A battery-powered heater shrinks protection sleeves, up to 66 mm long and 6 mm across, over joined fibres. Their cradle should reach 200 °C within seconds from 30 W and release melted adhesive. It lies on a flat ceramic element, 54 × 5 mm, flush with its resin seat. From the middle of the element's top, x runs along the sleeve, y back and z up. Two posts at (−8, 6.2) and (2, 6.2) end at z = 0 and take 2.2 mm tapping screws. A curved lid of 11.8 mm inner radius closes over the cradle, about an axis at y = 6.9, z = −2; shut, its front edge stops at y = −3.1, z = 4.25. The heater runs up to 230 °C, thousands of times. 8,000 a year.

Speed asks for little mass and good conduction, so this is 5052 aluminium sheet only 0.3 mm thick, blanked and bent. It weighs about 0.7 g: 0.65 J/K × 180 K = 117 J, or 4 s at 30 W. In 1 mm sheet it would take about 13 s for itself alone. A 20 micrometre PTFE coat lets adhesive go.

The channel is 68 mm long and 6.2 mm wide inside. Its walls are 3.5 mm high, which leaves the front one 0.75 mm below the edge of the shut lid.

It is held only near its middle, by a flat tab that runs back from the floor to both posts. The ends can then slide as they grow; from the tab to the far end that is about 0.15 mm. The rear wall is left out there, with 1 mm reliefs beside the tab so that the bends don't tear. The 2.6 mm holes leave play round the screws.

CAD program (CadQuery, mm):

```python
"""Trough. Thin sheet, so that it is hot within the cycle; the middle of its rear wall stays flat for the screws."""

import cadquery as cq

TROUGH_Y = 52.1
TROUGH_L = 68
TROUGH_W = 6.2
TROUGH_H = 3.5
TROUGH_T, TROUGH_R, TROUGH_TAB, TROUGH_RELIEF, TROUGH_HOLE = 0.3, 0.5, (-10.5, 4.5, 8.7), (1, 2.3), 2.6
TROUGH_SCREWS = [(-8, 58.3), (2, 58.3)]

w, t, (x0, x1, reach), (relief, root) = TROUGH_W / 2, TROUGH_T, TROUGH_TAB, TROUGH_RELIEF

channel = (
    cq.Workplane("XY")
    .box(TROUGH_L, 2 * (w + t), TROUGH_H, centered=(True, True, False))
    .edges("|X and <Z")
    .fillet(TROUGH_R + t)
)
inside = (
    cq.Workplane("XY", origin=(0, 0, t))
    .box(TROUGH_L, 2 * w, TROUGH_H - t, centered=(True, True, False))
    .edges("|X and <Z")
    .fillet(TROUGH_R)
)
gap = cq.Workplane("XY", origin=(x0 - relief, root, 0)).box(
    x1 - x0 + 2 * relief, reach - root, TROUGH_H, centered=False
)
tab = (
    cq.Workplane("XY", origin=(x0, 0, 0))
    .box(x1 - x0, reach, t, centered=False)
    .edges("|Z")
    .fillet(1)
)
holes = (
    cq.Workplane("XY")
    .pushPoints([(x, y - TROUGH_Y) for x, y in TROUGH_SCREWS])
    .circle(TROUGH_HOLE / 2)
    .extrude(t)
)

result = channel.cut(inside).cut(gap).union(tab).cut(holes)
```
